At the lower end of a motor shaft, one part has to hold a sensor magnet, seat a spring and keep the rotor from being pulled out. Heights are from the shaft's end face, up positive.

- Shaft: magnetic steel, 5 mm across, with an M3 thread 7 mm deep in its end.
- Bearing inner ring: bore 5 mm, outside 7.6 mm, underside at +0.2 mm.
- Wave spring: 6 mm inside, 7.6 mm outside, between that ring and a seat at −2.8 mm. It presses with 30 N.
- Magnet: disc 6 × 2 mm, magnetised across its diameter, lower face at −6 mm, on the axis.
- Fixed circuit board: top at −6.5 mm.
- Housing bore: 13.6 mm.

An upward pull of 98 N on the rotor must end on the inner ring. Speed is 2,500 rpm. It must come off again with a hand tool from below. 1,500 a year, indoors.

Steel here would draw the magnet's field into the shaft, so I use brass C360, which also turns easily. Hexagon bar, 8 mm across flats, brings the spanner faces with it.

The head is 2.8 mm high. A 6.05 mm pocket, 1.6 mm deep, centres the magnet with play for adhesive and lets it stand out 0.4 mm. That keeps 4 mm between magnet and shaft. The head's upper face seats the spring.

A 5.8 mm spigot centres the spring and ends against the shaft, 0.2 mm below the inner ring. It is wider than the ring's 5 mm bore, so a lifted rotor is caught there.

The M3 stud is 6 mm long, with a 2.3 mm neck that lets it screw fully home. The pull adds at most 98 / 4.15 mm² = 24 MPa in the neck. Tightened to 0.25 N m, the stud clamps with about 400 N, more than the pull. But that stretches the 1.2 mm neck by only 400 × 1.2 / (97,000 × 4.15) = 0.001 mm, which settling of the faces can use up. So the thread also needs removable threadlocker, which keeps the stud from turning loose and still lets a hand tool undo it.

The part in FreeCAD (millimetres):

```python
"""Magnet holder. It screws home against the shaft's tail and keeps the rotor on. Its head seats the wave spring; its spigot centres that and is the hard stop.

z = 0 is the head's lower face, so the shaft's end face lies at z = 5.6. Names that end in _Z are heights in the motor, where that end face is at 10.3."""

import math

import FreeCAD as App
import Part
from FreeCAD import Vector

CHAMFER = 0.3
SEAM_CHAMFER = 0.1
BOND = 0.05  # play for adhesive, on the diameter
LOWER_BEARING_Z = 10.5
WAVE_BORE = 6
WAVE_FITTED = 3
WAVE_Z = LOWER_BEARING_Z - WAVE_FITTED
STOP_GAP = 0.2  # a pull harder than the spring's lifts the rotor so far, until the magnet holder meets the ring
TAIL_Z = LOWER_BEARING_Z - STOP_GAP
TAIL_THREAD = 3
BOARD_T = 0.8
SENSOR_BOARD_Z = 3
BAY_Z = SENSOR_BOARD_Z + BOARD_T
SENSOR_MAGNET_D, SENSOR_MAGNET_H, SENSOR_MAGNET_Z = 6, 2, BAY_Z + 0.5
HOLDER_AF, HOLDER_POCKET, HOLDER_SPIGOT_D = 8, 1.6, WAVE_BORE - 0.2
STUD_L, STUD_NECK_D, STUD_NECK_L, STUD_CHAMFER = 6, 2.3, 1.2, 0.4
HOLDER_Z = SENSOR_MAGNET_Z + SENSOR_MAGNET_H - HOLDER_POCKET
HOLDER_HEAD_H = WAVE_Z - HOLDER_Z
HOLDER_H = TAIL_Z - HOLDER_Z


def half_section(points):
    """The (radius, height) outline of a turned piece."""
    outline = [Vector(r, 0, z) for r, z in points]
    return Part.Face(Part.makePolygon(outline + outline[:1]))


pocket, flats, spigot, neck, stud = (SENSOR_MAGNET_D + BOND) / 2, HOLDER_AF / 2, HOLDER_SPIGOT_D / 2, STUD_NECK_D / 2, TAIL_THREAD / 2
face, bevel, tip = flats - SEAM_CHAMFER, 1, HOLDER_H + STUD_L
holder = half_section([
    (pocket + CHAMFER, 0), (face, 0), (face + bevel, bevel), (face + bevel, HOLDER_HEAD_H - bevel), (face, HOLDER_HEAD_H),
    (spigot, HOLDER_HEAD_H), (spigot, HOLDER_H),
    (neck, HOLDER_H), (neck, HOLDER_H + STUD_NECK_L), (stud, HOLDER_H + STUD_NECK_L), (stud, tip - STUD_CHAMFER), (stud - STUD_CHAMFER, tip),
    (0, tip), (0, HOLDER_POCKET), (pocket, HOLDER_POCKET), (pocket, CHAMFER)]).revolve(Vector(0, 0, 0), Vector(0, 0, 1), 360)

corner = flats / math.cos(math.pi / 6)
corners = [Vector(corner * math.cos(i * math.pi / 3), corner * math.sin(i * math.pi / 3), 0) for i in range(6)]
hexagon = Part.Face(Part.makePolygon(corners + corners[:1])).extrude(Vector(0, 0, tip))
holder = holder.common(hexagon)

result = holder
Part.show(result)
```
